- Holds three charging brushes out from a driverless truck's side arm and insulates them from it: 48 V, 120 A.
- Datum: the arm's end face, on its axis.
- Arm: steel tube, 50 wide, 100 high, 4 wall; two 9 mm holes in its rear wall, 30 and 80 mm in.
- Brushes point down, 365, 423 and 481 mm out and 8.5 mm from the axis toward the rear wall. Their holders, 14 mm in diameter, hang from a copper bar 25 mm wide and reach 38 mm below its underside, which lies 10 mm below the axis.
- The bar has M6 threads at 394 and 452 mm.
- Each brush pushes up with 25 N and has 20 mm of travel.
- The charging rail may come within 78 mm below the axis.
- 80 a year, for dusty halls.

The arm is steel and the brushes are live, so the head itself has to be the insulator. Acetal is stiff enough and takes threads. It is milled from 25 mm plate: under a laser, acetal this thick melts and burns, and gives off formaldehyde.

A tongue 82 mm high slides 105 mm into the tube, and two M8 screws enter its tapped holes through the rear wall. Outside, the head is as high as 94 mm and then drops to a slim bar of 38 mm, the length of the brush holders.

The three brushes push 75 N. That bends the slim part by about 1 mm and stresses it at some 3 MPa, little against a brush's travel.

Vertical holes of 14.5 mm clear the holders, and two of 6.6 mm pass the screws that pull the copper bar down.

CAD program (build123d, mm):

```python
"""Collector head. x runs outward from the middle of the truck, y up from the head's underside."""

from build123d import *

CUT = Mode.SUBTRACT
SIDE_ARM_Z = 2420
SIDE_ARM_END = 645
HEAD_TIP = 1160
HEAD_T = 25
HEAD_SCREWS = (565, 615)
HEAD_Z = SIDE_ARM_Z - 48
HEAD_H = 38
BRUSHES = (1010, 1068, 1126)
BAR_SCREWS = (1039, 1097)


def facing(origin, way, x_dir=None):
    return Location(Plane(origin, x_dir=x_dir or ((0, 1, 0) if abs(way[0]) > 0.5 else (1, 0, 0)), z_dir=way))


def on(seat, spots, lift=0):
    return [seat * Pos(u, v, lift) for u, v in spots]


def outline(*points):
    """A polygon; a third number rounds that corner."""
    with BuildSketch() as sketch:
        Polygon(*[p[:2] for p in points], align=None)
        for p in points:
            if len(p) > 2:
                fillet(sketch.vertices().sort_by_distance((*p[:2], 0))[0], p[2])
    face = sketch.faces()[0]
    return face if face.normal_at().Z > 0 else -face


def prism(face, z0, z1, seat=Location(), mode=Mode.ADD):
    extrude(face.moved(seat * Pos(0, 0, z0)), z1 - z0, dir=Plane(seat).z_dir, mode=mode)


def rod(d, z0, z1, spots=((0, 0),), seat=Location(), mode=Mode.ADD):
    with Locations(*on(seat, spots, (z0 + z1) / 2)):
        Cylinder(d / 2, z1 - z0, mode=mode)


def drilled(d, depth, seats, spots=((0, 0),)):
    """Into the faces that the seats lie on."""
    with Locations(*[at for seat in seats for at in on(seat, spots, (0.5 - depth) / 2)]):
        Cylinder(d / 2, depth + 0.5, mode=CUT)


with BuildPart() as head:
    mid = SIDE_ARM_Z - HEAD_Z
    prism(outline((540, mid - 41), (SIDE_ARM_END, mid - 41), (SIDE_ARM_END, 0), (HEAD_TIP, 0), (HEAD_TIP, HEAD_H, 4), (840, HEAD_H, 15), (760, 94, 15), (SIDE_ARM_END, 94), (SIDE_ARM_END, mid + 41), (540, mid + 41)), -HEAD_T / 2, HEAD_T / 2)
    rod(8, -HEAD_T / 2, HEAD_T / 2, [(x, mid) for x in HEAD_SCREWS], mode=CUT)
    top = lambda places: [facing((x, HEAD_H, 0), (0, 1, 0)) for x in places]
    drilled(14.5, HEAD_H, top(BRUSHES))
    drilled(6.6, HEAD_H, top(BAR_SCREWS))

result = head.part
```
